At each end of a carriage a toothed belt lies in a ribbed trough. This piece must press it into the ribs, whatever the belt's exact thickness. Datum: the trough block's outer face, mid-width, at the carriage deck's underside; y inward, z up; mm.

- Belt: 15 wide, its back at z -4.3, from outside to y 37.5.
- Trough: 16.8 wide. From y 4 to 12 a bridge crosses it, with its underside at z -0.5; the deck covers the rest at z 0. The bridge's outer face leans 2° with the die casting's draft, from y 4 at z 9.5 to y 3.65 at z -0.5.
- Two M3 countersunk screws come up through the trough's floor at y 19.5 and 28.5, 670 N each. They reach z -0.7.
- The block has M3 threads at x ±4.5, z 6, to hold the piece once it has settled.
- The belt enters from outside and must not meet a sharp edge.
- Room: up to z 10, and 4 outside the datum.
- 6,000 a year.

The pressure is needed behind a bridge, where no screw reaches from above. An L-shaped piece solves it: an upright plate at the front and a long tongue that slides under the bridge. The L is the same across its width, so it is extruded in 6063-T6, sawn and milled to 15.8 mm.

The tongue is 3.2 mm thick and reaches to y 37.5. Its sole is set 0.15 mm into the belt's back. The two screws from below thread straight into it and draw it down with about 1.3 kN in all. Its top stays 0.7 mm below the bridge.

The front plate is 4 mm thick at the top and 3.6 mm at the tongue, as its back follows the bridge's leaning face. Its holes are 3.6 mm for M3 screws, so the piece first settles on the belt and is then held as it lies. At the bottom the plate flares 3 mm outward in a curve, which leads the belt in without an edge. The tongue's far end is bevelled to slide over the belt.

CAD program (CadQuery, mm):

```python
"""Belt clamp."""

import math
import cadquery as cq

M3 = 3
LEAD_IN = 0.3
SMALL_R = 0.4
SHAFT_Z = 24.5
DRAFT_IN = 2
PULLEY_TEETH = 25
BELT_PITCH = 3
BELT_BACK = 0.8
LEAD = PULLEY_TEETH * BELT_PITCH
PITCH_R = LEAD / (2 * math.pi)
DECK_Z = 41.5
DECK_T = 9.5
ANCHOR_SCREW_Z = 6
CLAMP_SCREW_X = 4.5
TROUGH_L = 37.5
BELT_SCREW_YS = (19.5, 28.5)  # countersunk in the trough's floor; they draw the clamp's tongue down on the belt
CLAMP_W, CLAMP_T = 15.8, 4
CLAMP_NOSE, CLAMP_NOSE_Z, CLAMP_KNEE_Z, CLAMP_HEEL = 3, -1.5, 1.5, 1.5
CLAMP_HOLE_D = 3.6  # wide, so that the clamp settles on the belt
TONGUE_T, TONGUE_LEAD, BELT_SQUEEZE = 3.2, 0.5, 0.15
BELT_Z = SHAFT_Z + PITCH_R - DECK_Z
SOLE_Z = BELT_Z + BELT_BACK - BELT_SQUEEZE
SIDES = (1, -1)


def rise(run, angle):
    return run * math.tan(math.radians(angle))


def clamp_back(z):
    """y of the face on which the clamp is screwed; it leans with the die's draft."""
    return CLAMP_T - rise(DECK_T - z, DRAFT_IN)


def clamp_section():
    """y and z: a plate with a flared nose, and a hidden tongue that passes under the anchor's bridge and presses the belt into the ribs."""
    top = SOLE_Z + TONGUE_T
    return (
        cq.Workplane("YZ")
        .moveTo(-CLAMP_NOSE, CLAMP_NOSE_Z)
        .lineTo(0, CLAMP_KNEE_Z)
        .lineTo(0, DECK_T)
        .lineTo(CLAMP_T, DECK_T)
        .lineTo(clamp_back(top), top)
        .lineTo(TROUGH_L, top)
        .lineTo(TROUGH_L, SOLE_Z + TONGUE_LEAD)
        .lineTo(TROUGH_L - BELT_PITCH / 2, SOLE_Z)
        .lineTo(CLAMP_HEEL, SOLE_Z)
        .tangentArcPoint((-CLAMP_NOSE, CLAMP_NOSE_Z), relative=False)
        .close()
    )


# every corner is rounded but the heel, where the sole runs smoothly into the arc
clamp = (
    clamp_section()
    .extrude(CLAMP_W / 2, both=True)
    .edges("|X")
    .filter(lambda e: abs(e.Center().y - CLAMP_HEEL) > 0.01)
    .fillet(SMALL_R)
)
clamp = (
    clamp.copyWorkplane(cq.Workplane("XZ"))
    .pushPoints([(i * CLAMP_SCREW_X, ANCHOR_SCREW_Z) for i in SIDES])
    .hole(CLAMP_HOLE_D)
)
clamp = (
    clamp.copyWorkplane(cq.Workplane(cq.Plane((0, 0, SOLE_Z), (1, 0, 0), (0, 0, -1))))
    .pushPoints([(0, -y) for y in BELT_SCREW_YS])
    .cskHole(M3, M3 + LEAD_IN, 90)
)

result = clamp
```
